A 24 V actuator's motor and live circuit board need a splash-proof cover (IP44), closed by a lid. Heights are from its gasket, distances from the motor's upright axis.

- Gasket: 53 mm outside. A 61 mm motor plate clamps the cover from inside, 2.5 mm up; its 33 mm hub and three M4 screws pass through, 120° apart at 21 mm radius, one toward the gland.
- Motor: 61.5 mm across, 9 to 83 mm up.
- Board: underside 88.8 mm up, 81 mm along the push line, 54 mm wide, tapering to its ends; two 2.9 mm screws 74 mm apart lengthwise.
- Cable gland: M12 x 1.5, thread 8 mm long, inner nut 2.8 mm thick; 88.8 mm up, square to the push line.
- Lid: seats 113.3 mm up; four 2.9 mm screws at 39 x 65 mm, reaching 10 mm down.
- Room: 60 mm forward, 72 mm on the gland's side.
- 5,000 a year.

At 5,000 a year a mould pays for a shape with this many posts and holes. PC-ABS of V0 grade is chosen because the cover surrounds live parts.

The foot is round, 68 mm across, and clears the motor by about 1 mm. Along the motor's upper half it eases into an oval, 75.4 x 88.6 mm at the rim, because the board reaches past the motor along the push line. It widens all the way up, so the core draws out through the top.

The wall is 2.5 mm, which also fits the gap under the motor plate. The lid's four posts merge into it, and ribs, 2.1 mm thick and narrowing to 1.7 mm at the top, tie the board's two posts to it. 

A gland cannot seal on a curve. A 17 mm boss outside and a near-parallel flat inside give it 5 mm of wall, which with the 2.8 mm nut uses 7.8 of its 8 mm of thread. A slide in the mould forms the boss and hole.

CAD program (CadQuery, mm):

```python
"""Motor cover. z = 0 is the height of the push line, 30.2 mm below the gasket's top, from which the brief counts."""

from math import cos, radians, sin, tan
import cadquery as cq

NECK_TOP_Z = 29
PLATE_SCREW_R = 21
PLATE_SCREW_ANGLES = (60, 180, 300)
GASKET_FITTED = 1.2
WALL = 2.5
FLOOR_HOLE_D = 33.5
M4_CLEAR = 4.5
COVER_Z = NECK_TOP_Z + GASKET_FITTED
COVER_FOOT, COVER_WAIST, COVER_SHOULDER, COVER_RIM = (COVER_Z, 34, 34), (79, 36, 36), (101, 37, 43.5), (143.5, 37.7, 44.3)
LID_SCREWS = (39, 65)
POST_D = 5.8
PILOT_D = 2.3
PILOT_DEPTH = 13
GLAND_Z = 119
GLAND_FACE = 39
GLAND_THREAD = 12
GLAND_BOSS_D = 17
GLAND_PAD = 34
BOARD_Z = 119
BOARD_SCREWS = 74
PLATE_SCREWS = [(PLATE_SCREW_R * cos(radians(a)), PLATE_SCREW_R * sin(radians(a))) for a in PLATE_SCREW_ANGLES]
LID_POSTS = [(x * LID_SCREWS[0] / 2, y * LID_SCREWS[1] / 2) for x in (1, -1) for y in (1, -1)]
BOARD_POSTS = [(0, BOARD_SCREWS / 2), (0, -BOARD_SCREWS / 2)]


def taper(length, angle):
    """What a diameter loses over a drafted length."""
    return 2 * length * tan(radians(angle))


def oval(row, inset=0.0):
    """The outline of the cover at one (height, half width, half length)."""
    z, a, b = row
    return cq.Wire.makeEllipse(b - inset, a - inset, cq.Vector(0, 0, z), cq.Vector(0, 0, 1), cq.Vector(0, 1, 0))


def loft(*outlines):
    return cq.Workplane(obj=cq.Solid.makeLoft(list(outlines)))


def cones(points, z, r1, r2, height):
    """Upright cones standing at height z."""
    cone = cq.Solid.makeCone(r1, r2, height)
    return cq.Workplane("XY", origin=(0, 0, z)).pushPoints(points).eachpoint(lambda loc: cone.moved(loc), True)


def cover_body(inset=0.0):
    """Round below, oval above, with an eased shoulder between."""
    z0, z1 = COVER_WAIST[0], COVER_SHOULDER[0]
    ease = [0, 0.1, 0.28, 0.5, 0.72, 0.9, 1]
    rows = [(z0 + (z1 - z0) * k / 6, COVER_WAIST[1] + (COVER_SHOULDER[1] - COVER_WAIST[1]) * k / 6, COVER_WAIST[2] + (COVER_SHOULDER[2] - COVER_WAIST[2]) * f) for k, f in enumerate(ease)]
    return (
        loft(oval((COVER_Z + inset, *COVER_FOOT[1:]), inset), oval(COVER_WAIST, inset))
        .edges("<Z")
        .fillet(0.6 if inset else 2)
        .union(loft(*[oval(row, inset) for row in rows]))
        .union(loft(oval(COVER_SHOULDER, inset), oval(COVER_RIM, inset)))
    )


def cover_room():
    """The room in the cover, less its posts and the flat for the gland's nut."""
    room = cover_body(WALL)
    for posts, top in ((LID_POSTS, COVER_RIM[0]), (BOARD_POSTS, BOARD_Z)):
        height = top - COVER_WAIST[0]
        room = room.cut(cones(posts, COVER_WAIST[0], (POST_D + taper(height, 0.5)) / 2, POST_D / 2, height))
    ribs = (
        cq.Workplane("XY", origin=(0, 0, COVER_WAIST[0]))
        .pushPoints([(0, (BOARD_SCREWS + 10) / 2), (0, -(BOARD_SCREWS + 10) / 2)])
        .rect(2.4, 8)
        .extrude(BOARD_Z - 1 - COVER_WAIST[0], taper=0.5)
    )
    pad = (
        cq.Workplane("XY")
        .box(5, 30, 80)
        .translate((-2.5, 0, 0))
        .rotate((0, 0, 0), (0, 1, 0), -0.5)
        .translate((-GLAND_PAD - 0.06, 0, GLAND_Z))
    )
    room = room.cut(ribs).cut(pad)
    for posts, top in ((LID_POSTS, COVER_RIM[0]), (BOARD_POSTS, BOARD_Z)):
        room = room.union(cones(posts, top - PILOT_DEPTH, PILOT_D / 2 - 0.08, PILOT_D / 2 + 0.04, PILOT_DEPTH))
    return room


def gland_cone(d1, d2, depth):
    """A cone from the gland's face into the cover."""
    return cq.Workplane(obj=cq.Solid.makeCone(d1 / 2, d2 / 2, depth, cq.Vector(-GLAND_FACE, 0, GLAND_Z), cq.Vector(1, 0, 0)))


def gland_boss():
    return gland_cone(GLAND_BOSS_D, GLAND_BOSS_D + 0.5, 3.5)


def gland_hole():
    return gland_cone(GLAND_THREAD + 0.3, GLAND_THREAD + 0.15, 7)


def cover_holes():
    """Through the floor: the motor plate's hub and its three screws."""
    return (
        cq.Workplane("XY", origin=(0, 0, COVER_Z))
        .circle(FLOOR_HOLE_D / 2)
        .pushPoints(PLATE_SCREWS)
        .circle(M4_CLEAR / 2)
        .extrude(WALL)
    )


cover = (
    cover_body()
    .union(gland_boss())
    .cut(cover_room())
    .cut(gland_hole())
    .cut(cover_holes())
)

result = cover
```
